A toy robot's left hand, shaped like a nozzle pointing forward, plugs into the inner face of its arm and carries no load beyond handling. The arm has a hexagonal hole, 3.8 mm across flats, with one corner 10 degrees above level to the rear. Ribs on three flats leave a 3.4 mm circle and grip between 2.2 and 3.8 mm from the arm's inner face; the arm is 5.4 mm thick there. Round the hole is a recess 7 mm wide and 0.5 mm deep. The robot's head passes 5.3 mm inside the arm's inner face, and the child must be able to turn the hand to other positions. The front crank gear, 13.2 mm across, turns about an axis 7.5 mm behind and 12.5 mm below the wrist; it begins 4.2 mm inside the arm's inner face and reaches outwards past it. From 0.8 mm inside that face outwards, the boss for its crank pin sweeps a circle 16.1 mm across. Make 100,000 a year.

A hexagonal peg, 3.6 mm across flats, crushes the arm's ribs by 0.2 mm and lets the hand be set every 60 degrees. Only four of these six positions can be used: pointing straight to the rear, the barrel would run 1.4 mm into the crank gear's teeth and 2.3 mm into the path of its boss, and pointing down to the rear, about 4 and 5 mm. The kit's instructions must rule these two out. The peg is 3.9 mm long from the recess, so it passes the ribs but stays inside the arm. A 5.8 mm cuff seats in the recess. The peg's corners are turned so that the nozzle's tip dips 3.5 degrees.

The barrel is 4.6 mm thick, to fit the 5.3 mm beside the head, and 15.9 mm long. It lies 5.4 mm above the wrist and is joined to it by a leaning strut with a web behind.

This is one injection moulding in ABS. Solid, the barrel and peg would sink as they cool. The peg therefore has a 1.9 mm core, and the barrel has a slot and two pockets, open towards the arm's side. The barrel's narrow part is 3.1 mm thick, which leaves about 1 mm on each side of the 1 mm slot.

CAD program (build123d, mm):

```python
"""Left hand."""

import functools
import math
from build123d import *

LEAD_IN = 0.3
DRAFT = 1
RIB_DRAFT = 0.6
HEX_AF = 3.6
WRIST_Y = (22, 27.4)
WRIST_SEAT_L = 0.5
HAND_Y, HAND_DIP, HAND_RISE, HAND_TIP, HEX_TURN = 19.7, 3.5, 5.4, -16.1, 10
TIP_D, BARREL_D = 1.6, 4.6
STEM_D = 3.1
TIP_L, MUZZLE_L, STEM_END, HAND_L = 1.4, 4.8, 9.6, 15.9
SLOT_W, POCKET_W, SLOT_PAST, POCKETS = 1, 2, 0.3, [(2.4, 3.7), (10.7, 14.8)]
STRUT_D, STRUT_L, STRUT_LEAN = 2.4, 5, 25
STRUT_WEB = 2.3  # backs the strut from cuff to barrel
KNUCKLE_D, KNUCKLE_Y, CUFF_D, CUFF_T, HEX_END_Y, HEX_CORE_D, HEX_CORE_L = 4.4, 17.9, 5.8, 1.1, 26.4, 1.9, 6


def tan(angle):
    return math.tan(math.radians(angle))


def polar(start, length, angle):
    return (start[0] + length * math.cos(math.radians(angle)), start[1] + length * math.sin(math.radians(angle)))


LOW = (Align.CENTER, Align.CENTER, Align.MIN)
HIGH = (Align.CENTER, Align.CENTER, Align.MAX)


def level(z):
    return Plane.XY.offset(z)


def facing(point, angle):
    """A plane square to XY that looks along angle; its x lies in XY, its y points along +Z."""
    return Plane(origin=point, x_dir=polar((0, 0), 1, angle + 90), z_dir=polar((0, 0), 1, angle))


def hexagon(across_flats, turn=0):
    with BuildSketch() as outline:
        RegularPolygon(across_flats / 2, 6, major_radius=False, rotation=turn)
    return outline.sketch


@functools.cache
def make_left_hand():
    """About the wrist's axis, with the barrel along X, its tip towards -X, and Y up. Z runs outwards from the robot's middle plane; the arm's inner face is at z = 22."""
    barrel = Plane(origin=(HAND_TIP, HAND_RISE, HAND_Y))
    cuff_end = WRIST_Y[0] + WRIST_SEAT_L
    knuckle_l = cuff_end - CUFF_T - KNUCKLE_Y
    with BuildPart() as hand:
        with BuildSketch(barrel):
            Polygon((0, 0), (HAND_L, 0), (HAND_L, BARREL_D / 2), (STEM_END, BARREL_D / 2), (STEM_END, STEM_D / 2), (MUZZLE_L, STEM_D / 2),
                    (MUZZLE_L, BARREL_D / 2), (TIP_L, BARREL_D / 2), (0, TIP_D / 2), align=None)
        revolve(axis=Axis(barrel.origin, (1, 0, 0)))
        with Locations(facing((0, 0, HAND_Y), 90 + STRUT_LEAN)):
            Cylinder(STRUT_D / 2, STRUT_L, align=LOW)
        with BuildSketch(level(HAND_Y)):
            Rectangle(STRUT_WEB, STRUT_L, align=(Align.CENTER, Align.MIN), rotation=STRUT_LEAN)
        extrude(amount=cuff_end - CUFF_T - HAND_Y)
        with Locations((0, 0, cuff_end - CUFF_T)):
            Cone(KNUCKLE_D / 2 - knuckle_l * tan(DRAFT), KNUCKLE_D / 2, knuckle_l, align=HIGH)
            Cone(CUFF_D / 2, CUFF_D / 2 - CUFF_T * tan(DRAFT), CUFF_T, align=LOW)
        extrude(level(cuff_end) * hexagon(HEX_AF, HEX_TURN - HAND_DIP), HEX_END_Y - cuff_end)
        chamfer(hand.edges().group_by(Axis.Z)[-1], LEAD_IN / 2)
        with Locations((0, 0, HEX_END_Y)):
            Cone(HEX_CORE_D / 2 - HEX_CORE_L * tan(RIB_DRAFT), HEX_CORE_D / 2, HEX_CORE_L, align=HIGH, mode=Mode.SUBTRACT)
        with BuildSketch(barrel.offset(BARREL_D / 2)):
            for (start, end), width in [((POCKETS[0][0], POCKETS[1][1]), SLOT_W)] + [(pocket, POCKET_W) for pocket in POCKETS]:
                with Locations(((start + end) / 2, 0)):
                    Rectangle(end - start, width)
        extrude(amount=-BARREL_D / 2 - SLOT_PAST, taper=RIB_DRAFT, mode=Mode.SUBTRACT)
    return hand.part


result = make_left_hand()
```
